After welding, each flail rotor is balanced in two planes. I want one standard weight for this, used twice at each end, so that the fitter only chooses angles and never has to cut or weigh steel.

The rotor is a steel tube, 130 mm outside, that turns at 2,800 rpm. Measured from its middle, the weights start at 545 and the tube ends at 580. In that zone a hammer's lugs take up 28 degrees to each side of the hammer, as far out as 553.5. Beyond them the hammer's nut comes down to 80 mm from the axis. Nothing may stand higher than 86 mm from the axis, where a hammer folded back by 90 degrees passes.

Two weights together must correct 7,000 g mm in each plane. They are hit by stones and must never come off. That makes 1,200 pieces a year.

Two equal weights can give any correction from nothing to their sum. Opposite each other they cancel; the closer they stand, the more they add. So one shape serves every rotor.

The weight is a piece of a ring, laser-cut from 10 mm S235, which is cheap and welds well. Its inside has the tube's 65 mm radius, so it lies close all along its weld. It is 12 mm high, to a radius of 77, which leaves 9 mm under a hammer folded back by 90 degrees.

At 50 degrees of arc it weighs 58 g, with its centre 69 mm from the axis: 4,000 g mm. Two at the same angle, side by side along the tube, correct 8,000. They take 20 of the 35 mm up to the tube's end.

Near the hammer its lugs are in the way. In the row that starts at 545, a weight's middle stays 28 + 25 = 53 degrees away from the hammer, and two weights correct only 2 x 4,000 x cos 53° = 4,800 g mm toward it. For such a correction the weights go beyond the lugs, where 26 mm of the tube are free all round. To correct 7,000 they stand 58 degrees apart, so one row is enough, and they pass 3 mm under the hammer's nut.

At 2,800 rpm each pulls outward with 0.058 x 0.069 x 293² = 345 N, which is little for a weld along an arc of 57 mm.

CAD program (OpenSCAD, mm):

```openscad
// Balance weight. The rotor's axis is z, and z = 0 is the weight's own face. Two go at each end of the tube: opposite each other they cancel; at the same angle they correct 8,000 g mm.

$fn = 360;

ROTOR_D = 130;

WEIGHT_H = 12;
WEIGHT_ARC = 50;
WEIGHT_L = 10;

module weight() {
    rotate([0, 0, -WEIGHT_ARC / 2])
        rotate_extrude(angle = WEIGHT_ARC)
            translate([ROTOR_D / 2, 0])
                square([WEIGHT_H, WEIGHT_L]);
}

weight();
```
